- Two of these carry the turning axle of a classroom gear model above a wooden board; 400 a year.
- Datum: the board's top face. The axle lies 85 mm above it.
- Axle journal: 11.96 mm across, turning by hand, and passing right through the post. A shim ring 18 mm across, bored 12, rubs on the face toward the gears.
- Board: a through mortise 13.9 mm square with 3.45 mm corners. The wood there is 11.1 to 12.1 mm thick, depending on the sheet.
- Under the wood: a washer 22 × 2 and an M6 × 16 screw, tightened to 2 N m.
- Load: 100 N along the axle, or 170 N across it. The wood gives, so expect the post to lean by a few tenths of a degree; the journal must not bind.
- Indoors, handled often, oiled now and then.

Sawn 20 mm square mild steel bar needs little machining: a tenon, a bore and a tapped hole. It is painted black, with the bore and the rubbing face masked.

The tenon is 14 mm square, 0.1 mm over its mortise, and has a chamfer to start it. At 10.5 mm long it stays at least 0.6 mm short of the washer in the thinnest board, so the screw always clamps wood against the shoulder. At 2 N m an M6 screw pulls about 2 / (0.2 × 0.006) = 1.7 kN. Over half the post's width that resists 17 N m of tipping, against 170 N × 85 mm = 14.5 N m at worst.

The 12 mm bore bears only on the last 6 mm, at the outer face; the rest is opened to 12.5 mm. With 0.04 mm of play the post can lean 0.38° before the journal binds. The bar ends at 96 mm, which leaves 5 mm of steel over the bearing.

CAD program (OpenSCAD, mm):

```openscad
// Post. Its shoulder stands on z = 0, and +x faces the ring.

$fn = 96;

M6 = 6;
PITCH = 1;
BOARD_T = 18;
POST_SINK = 6;
AXLE_H = 85;
POST = 20;
POST_H = 96;
TENON = 14;  // a post's foot goes through the board
TENON_R = 3.5;
TENON_LEAD = 0.8;
TENON_GAP = 1.5;  // a tenon ends short of its washer, so that the screw clamps a thin or shrunk board too
TENON_L = BOARD_T - POST_SINK - TENON_GAP;
POST_THREAD = 16;
POST_DRILL = 20;
POST_LAND = 6;  // a short bearing at the outer face lets a post lean without binding
POST_RELIEF_D = 12.5;
SLEEVE_D = 12;

eps = 0.01;

module tenon() {
    corner = TENON / 2 - TENON_R;
    translate([0, 0, -TENON_L])
        hull()
            for (x = [-corner, corner], y = [-corner, corner])
                translate([x, y, 0]) {
                    cylinder(h = TENON_LEAD, r1 = TENON_R - TENON_LEAD, r2 = TENON_R);
                    translate([0, 0, TENON_LEAD])
                        cylinder(h = TENON_L - TENON_LEAD + eps, r = TENON_R);
                }
}

module axle_hole() {
    translate([-POST / 2, 0, AXLE_H])
        rotate([0, 90, 0]) {
            translate([0, 0, -eps])
                cylinder(h = POST + 2 * eps, d = SLEEVE_D);
            translate([0, 0, POST_LAND])
                cylinder(h = POST - POST_LAND + eps, d = POST_RELIEF_D);
        }
}

module screw_hole() {
    translate([0, 0, -TENON_L - eps]) {
        cylinder(h = POST_THREAD + eps, d = M6);
        cylinder(h = POST_DRILL + eps, d = M6 - PITCH);
    }
}

module post() {
    difference() {
        union() {
            translate([-POST / 2, -POST / 2, 0])
                cube([POST, POST, POST_H]);
            tenon();
        }
        axle_hole();
        screw_hole();
    }
}

post();
```
